Inside a wheel hub motor, this part holds the stator core on a fixed steel axle, passes on 9 N m and leads the winding's heat away, with the copper at up to 130 °C. Measured from the core's middle plane, plus toward the cable, the core has a 40 mm bore from -12 to +12 with a key tooth 3.85 mm wide and 1 mm high, and slides on from the plus side; the axle, knurled to 18.08 mm, enters from the same side until its 20 mm shoulder stops at +4, and an encoder bracket's hub, 24.6 mm across, rests at -10.5. Insulating frames of 43.2 mm bore stand at both ends of the core, a lead of four 0.7 mm cores must pass between axle and core, and 20,000 are needed a year.

Aluminium leads heat well and is light, and at this volume A380 can be die-cast, so the open shape costs no machining. A hub 25 mm across and 14.5 mm long grips the axle. Three 4.5 mm spokes join it to the outer ring, and the windows between them let the lead through. The windows have 2.5° of draft each way from a parting plane in the middle of the hub.

Seat and bore are turned in one chucking, so that the core runs true to the axle. The seat is 40.05 mm for a light press in the core. A flange 42.6 mm across stops the core at -12, and still passes through the insulating frame.

The keyway, 4 mm wide and 1.2 mm deep, lies in front of a spoke, where the ring is backed up. If the key took all the torque, 9 N m at 19.6 mm would be 460 N on about 15 mm² of flat flank, or 31 MPa.

The part in FreeCAD (millimetres):

```python
"""Stator carrier."""

import math
import FreeCAD as App
import Part
from FreeCAD import Vector

LEAD_IN = 0.4
EDGE_BREAK = 0.3
CARRIER_BORE = 18
SHEETS, SHEET_T = 48, 0.5
STACK_Z = SHEETS * SHEET_T / 2
CORE_BORE, CORE_PRESS = 40, 0.05
KEY_W, KEY_DEPTH, KEY_ANGLE = 4, 1.2, 270
SPOKES, SPOKE_W = 3, 4.5
CARRIER_HUB_D, CARRIER_HUB_Z = 25, (-10.5, 4)
CARRIER_RING_BORE, CARRIER_RIB_R = 34, 16
CARRIER_FLANGE_D, CARRIER_FLANGE_Z = 42.6, STACK_Z + 3
CARRIER_DRAFT = 2.5
CARRIER_PARTING_Z = sum(CARRIER_HUB_Z) / 2
WINDOW_FILLET = 1.5


def tan(degrees):
    return math.tan(math.radians(degrees))


def circles_at(shape, z):
    """The edges of a turned shape that lie at height z."""
    return [e for e in shape.Edges if abs(e.BoundBox.ZMin - z) < 0.01 and abs(e.BoundBox.ZMax - z) < 0.01]


def window_wire(grow, z):
    """The outline of the window about +x at height z, grown by the draft."""
    half = math.radians(180 / SPOKES)
    along = Vector(math.cos(half), -math.sin(half), 0)
    across = Vector(math.sin(half), math.cos(half), 0)
    offset = SPOKE_W / 2 + WINDOW_FILLET
    r = WINDOW_FILLET + grow

    # the fillets at the hub and at the ring, beside one spoke
    points = []
    for radius, way in ((CARRIER_HUB_D / 2 + WINDOW_FILLET, -1), (CARRIER_RING_BORE / 2 - WINDOW_FILLET, 1)):
        centre = along * math.sqrt(radius**2 - offset**2) + across * offset
        to_arc = centre * (way / radius)
        to_spoke = across * -1
        corner = [centre + to_arc * r, centre + (to_arc + to_spoke).normalize() * r, centre + to_spoke * r]
        points += corner if way < 0 else corner[::-1]

    a = [Vector(p.x, p.y, z) for p in points]
    b = [Vector(p.x, -p.y, z) for p in points]
    return Part.Wire([
        Part.Arc(a[0], a[1], a[2]).toShape(),
        Part.LineSegment(a[2], a[3]).toShape(),
        Part.Arc(a[3], a[4], a[5]).toShape(),
        Part.Arc(a[5], Vector(CARRIER_RING_BORE / 2 + grow, 0, z), b[5]).toShape(),
        Part.Arc(b[5], b[4], b[3]).toShape(),
        Part.LineSegment(b[3], b[2]).toShape(),
        Part.Arc(b[2], b[1], b[0]).toShape(),
        Part.Arc(b[0], Vector(CARRIER_HUB_D / 2 - grow, 0, z), a[0]).toShape(),
    ])


def carrier_hollow(hub_ends):
    """The room that the cores leave in the carrier: three windows, and a recess beyond each end of the hub."""
    hollow = []
    for way, end in zip((-1, 1), hub_ends):
        far = CARRIER_PARTING_Z + way * CORE_BORE / 2
        window = Part.makeLoft([window_wire(0, CARRIER_PARTING_Z),
                                window_wire(CORE_BORE / 2 * tan(CARRIER_DRAFT), far)], True, True)
        for i in range(SPOKES):
            hollow.append(window.rotated(Vector(0, 0, 0), Vector(0, 0, 1), KEY_ANGLE + (i + 0.5) * 360 / SPOKES))
        depth = abs(far - end)
        recess = Part.makeCone(CARRIER_RIB_R, CARRIER_RIB_R + depth * tan(CARRIER_DRAFT), depth,
                               Vector(0, 0, end), Vector(0, 0, way))
        hollow.append(recess.makeFillet(1, circles_at(recess, end)))
    return hollow


seat, bore = (CORE_BORE + CORE_PRESS) / 2, CARRIER_BORE / 2
hollow = carrier_hollow(CARRIER_HUB_Z)

blank = Part.makeCylinder(seat, 2 * STACK_Z, Vector(0, 0, -STACK_Z))
blank = blank.makeChamfer(EDGE_BREAK, circles_at(blank, STACK_Z))
flange = Part.makeCylinder(CARRIER_FLANGE_D / 2, CARRIER_FLANGE_Z - STACK_Z, Vector(0, 0, -CARRIER_FLANGE_Z))
blank = blank.fuse(flange).removeSplitter()

hole = Part.makeCylinder(bore, CARRIER_HUB_Z[1] + CARRIER_FLANGE_Z, Vector(0, 0, -CARRIER_FLANGE_Z))
lead_in = Part.makeCone(bore, bore + LEAD_IN, LEAD_IN, Vector(0, 0, CARRIER_HUB_Z[1] - LEAD_IN))

key = Part.makeBox(KEY_W, KEY_W, CORE_BORE, Vector(CORE_BORE / 2 - KEY_DEPTH, -KEY_W / 2, -CORE_BORE / 2))
key = key.rotated(Vector(0, 0, 0), Vector(0, 0, 1), KEY_ANGLE)

carrier = blank
for tool in hollow + [hole, lead_in, key]:
    carrier = carrier.cut(tool)

result = carrier.removeSplitter()
Part.show(result)
```
